- Lid over the equipment bay of a 250 g model aeroplane, lifted off by hand at every battery change. 20,000 a year.
- Datum: x from the centre plane, y aft from the nose, z up from the belly; mm.
- Rim (y, z): arc through (43.5, 29), (85, 39.6), (136, 45), flat to 185.2, then a rear wall rising to (195.2, 65).
- Side shoulders lean out 16°; half width at z 54 is 60.2 at y 75, 27 at y 175 and 26.5 at y 200, straight between.
- Nose housing, 46.8 wide, ends at y 49.5. Its lip's underside is at z 35.5, the battery's top at z 30.
- Bay: 51 wide as far as y 134.
- Magnets 5 x 2 in the rim at x ±27.5, y 143, with a matching pair for the lid: 8 N together.
- Pull tab: blade 2 x 15 from y 160, foot 10 x 20 x 1.2 inside.
- Outside follows the body: top z 42 at y 44, 56 at 100, 58.4 at 190.
- Suction: 6 N.

The lid has to stay shut in a dive, yet open with one pull. It is steam-moulded bead foam at 42 g/l, light enough to be left 7 to 11 mm thick on the centre line behind its tongue.

A tongue 36 wide hooks 4.5 under the nose lip with 0.2 clearance, so only the rear needs holding. Suction of 6 N acts about 63 behind the lip and the magnets 94 behind it. They see 6 x 63 / 94 = 4 N, half of what they hold.

Two lips hang 3 to 4 into the bay, 0.2 clear of each wall, and locate the lid sideways. The flanks lean out with the shoulders and keep a 0.2 gap, so they part as soon as it lifts. The tab's foot sits in a recess from below, where a pull presses it against the foam. Two low ribs run along the top.

CAD program (CadQuery, mm):

```python
"""Hatch."""

import math
import cadquery as cq

SIDES = (1, -1)  # left, right
TAIL_Y = 350
SKIN = [
    (0, 17, 8.4, 9.4, 12.6, 3, 2.5),
    (1, 22.5, 6.8, 8.8, 14.8, 3.6, 4),
    (3, 27, 5.3, 8.2, 17.3, 4.1, 5.3),
    (8, 31.6, 3.5, 7.3, 21.3, 4.7, 6.3),
    (20, 35.8, 2, 6.3, 28.4, 4.8, 7),
    (44, 39.2, 0.9, 5.7, 42, 3.5, 7),
    (71, 39.2, 1, 6.2, 51.7, 3.9, 7),
    (100, 38.8, 2.6, 8, 56, 4.3, 7),
    (145, 38.2, 6.6, 12, 58.3, 4.5, 7),
    (190, 37.4, 12, 17.3, 58.4, 4.8, 7),
    (254, 36, 20, 25.2, 54.3, 5.5, 6.8),
    (TAIL_Y, 33.3, 32.6, 37.5, 49.3, 7, 6.6),
]
CHINE_LAND, SIDE_LEAN = 1.2, 1.2
BAY_HALF = 25.5
NOSE_CURVE = [(5.5, 20.4), (22, 32.8), (49.5, 45.6)]
HOUSING_HALF = 23.4
RAIL_Z = 45
RAIL = [(43.5, 29), (85, 39.6), (136, RAIL_Z)]
HATCH_REAR = [(185, RAIL_Z), (195, 65)]
HATCH_WAIST, WAIST_Z, WAIST_LEAN = [(60, 75), (26.8, 175), (26.3, 200)], 54, 16
HATCH_GAP = 0.2
HOLLOW_HALF, HOLLOW_Z = 21, 47.5  # hollow, tongue and lips under the hatch
HOLLOW = [(53, 26), (57.5, 39), (83, 45), (111, 48.4), (149, 51), (152, HOLLOW_Z)]
TONGUE_HALF, TONGUE = 18, [(45, 35.3), (45.5, 31.5), (53, 31.5), (55, 35.3)]
HATCH_LIP = [(82, 42), (82, 35.8), (131, 41.5), (131, 47)]
RIB_X, RIB_Y, RIB_W, RIB_H = 16, (51, 189), 5, 1.1
TAB_Y = 160
TAB_L = 15
TAB_T = 2
TAB_FOOT = (10, 20, 1.2)
MAGNET_X, MAGNET_Y, MAGNET_D, MAGNET_H = 27.5, 143, 5, 2
MAGNET_SEAT_D = MAGNET_D + 0.2


def across(points, x0, x1):
    """A side outline (y, z), drawn out from x0 to x1."""
    return cq.Workplane("YZ", origin=(x0, 0, 0)).polyline(points).close().extrude(x1 - x0)


def both_sides(half):
    """The whole plan outline from its left half."""
    return [*half, *((-x, y) for x, y in reversed(half))]


def between(rows, at, spacing=lambda v: v):
    """The row at a place along a table, on curves that pass through its rows and never overshoot them."""
    places = [spacing(r[0]) for r in rows]
    steps = [b - a for a, b in zip(places, places[1:])]
    rates = [[(v - u) / h for u, v in zip(a[1:], b[1:])] for a, b, h in zip(rows, rows[1:], steps)]
    slopes = [rates[0], *([2 * p * q / (p + q) if p * q > 0 else 0 for p, q in zip(a, b)] for a, b in zip(rates, rates[1:])), rates[-1]]
    k = min(max(sum(p <= spacing(at) for p in places) - 1, 0), len(steps) - 1)
    t, h = (spacing(at) - places[k]) / steps[k], steps[k]
    return [(1 + 2 * t) * (1 - t) ** 2 * a + t * (1 - t) ** 2 * h * p + t * t * (3 - 2 * t) * b + t * t * (t - 1) * h * q
            for a, b, p, q in zip(rows[k][1:], rows[k + 1][1:], slopes[k], slopes[k + 1])]


def skin_row(y):
    return between(SKIN, y, math.sqrt)


def skin_z(x, y):
    half, _, chine, top, full, _ = skin_row(y)
    return chine + (top - chine) * (1 - (x / half) ** full) ** (1 / full)


def skin_section(y):
    half, bottom, chine, top, full, chamfer = skin_row(y)
    foot = chine + CHINE_LAND
    high, lean = top - foot, (top - foot) * math.tan(math.radians(SIDE_LEAN))
    turns = [k * math.pi / 600 for k in range(601)]
    rise = [math.sin(t) ** (2 / full) if 0 < k < 600 else 0 for k, t in enumerate(turns)]
    fine = [cq.Vector((half - lean * r) * math.copysign(abs(math.cos(t)) ** (2 / full), math.cos(t)), y, foot + high * r) for t, r in zip(turns, rise)]
    run = [0]
    for a, b in zip(fine, fine[1:]):
        run.append(run[-1] + (b - a).Length)
    points = [fine[0]]
    for k in range(1, 20):
        s = run[-1] * k / 20
        i = sum(r <= s for r in run) - 1
        points.append(fine[i] + (fine[i + 1] - fine[i]) * ((s - run[i]) / (run[i + 1] - run[i])))
    points.append(fine[-1])
    ways = [(b - a).normalized() * (run[-1] / 20) for a, b in (points[:2], points[-2:])]
    crown = cq.Edge.makeSpline(points, tangents=ways, parameters=list(range(21)), scale=False)
    corners = [(-half, foot), (-half, chine), (chamfer - half, bottom), (half - chamfer, bottom), (half, chine), (half, foot)]
    corners = [cq.Vector(x, y, z) for x, z in corners]
    return cq.Wire.assembleEdges([crown, *(cq.Edge.makeLine(a, b) for a, b in zip(corners, corners[1:]))])


def skin():
    return cq.Workplane(obj=cq.Solid.makeLoft([skin_section(TAIL_Y * (k / 29) ** 2) for k in range(30)]))


def over_rail():
    return (
        cq.Workplane("YZ")
        .moveTo(*RAIL[0])
        .threePointArc(RAIL[1], RAIL[2])
        .lineTo(*HATCH_REAR[0])
        .lineTo(*HATCH_REAR[1])
        .lineTo(RAIL[0][0], HATCH_REAR[1][1])
        .close()
        .extrude(50, both=True)
    )


def hatch_waist():
    """The hatch narrows between the shoulders, on faces that lean outward."""
    wires = []
    for z in (20, 70):
        out = (z - WAIST_Z) * math.tan(math.radians(WAIST_LEAN))
        plan = both_sides([(x + out, y) for x, y in [(HATCH_WAIST[0][0], 30), *HATCH_WAIST]])
        wires.append(cq.Wire.makePolygon([cq.Vector(x, y, z) for x, y in plan], close=True))
    return cq.Workplane(obj=cq.Solid.makeLoft(wires, True))


def hatch_share():
    housing = cq.Workplane("XY").box(2 * (HOUSING_HALF + HATCH_GAP), NOSE_CURVE[-1][0] + HATCH_GAP, 70, centered=(True, False, False))
    return over_rail().intersect(hatch_waist()).cut(housing)


def hatch_rib():
    wires = []
    for k in range(17):
        t = (1 - math.cos(math.pi * (k + 1) / 18)) / 2
        y = RIB_Y[0] + (RIB_Y[1] - RIB_Y[0]) * t
        grown = min(1, math.sqrt(min(y - RIB_Y[0], RIB_Y[1] - y) / 16))
        half, high = RIB_W / 2 * grown + 1, (RIB_H + 0.6) * grown - 0.6
        corners = [(-half, -2), (-half, -0.8), (-0.8, high), (0.8, high), (half, -0.8), (half, -2)]
        wires.append(cq.Wire.makePolygon([cq.Vector(RIB_X + x, y, skin_z(RIB_X + x, y) + z) for x, z in corners], close=True))
    return cq.Workplane(obj=cq.Solid.makeLoft(wires))


def hatch_hollow():
    hollow = across([*HOLLOW, (190, HOLLOW_Z), (190, 26)], -HOLLOW_HALF, HOLLOW_HALF)
    w, l, t = TAB_FOOT
    foot = (
        cq.Workplane("XY", origin=(0, TAB_Y + TAB_L / 2, 40))
        .box(w + 0.2, l + 0.2, HOLLOW_Z + t - 40, centered=(True, True, False))
    )
    return hollow.union(foot)


rib = hatch_rib()
lip = across(HATCH_LIP, HOLLOW_HALF, BAY_HALF - HATCH_GAP)
tab_slot = (
    cq.Workplane("XY", origin=(0, TAB_Y + TAB_L / 2, 40))
    .box(TAB_T + 0.06, TAB_L + 0.1, 25, centered=(True, True, False))
)
magnet_seats = (
    cq.Workplane("XY", origin=(0, 0, RAIL_Z))
    .pushPoints([(s * MAGNET_X, MAGNET_Y) for s in SIDES])
    .circle(MAGNET_SEAT_D / 2)
    .extrude(MAGNET_H, both=True)
)

hatch = (
    skin()
    .union(rib)
    .union(rib.mirror("YZ"))
    .intersect(hatch_share())
    .union(across(TONGUE, -TONGUE_HALF, TONGUE_HALF))
    .union(lip)
    .union(lip.mirror("YZ"))
    .cut(hatch_hollow())
    .cut(tab_slot)
    .cut(magnet_seats)
)

result = hatch
```
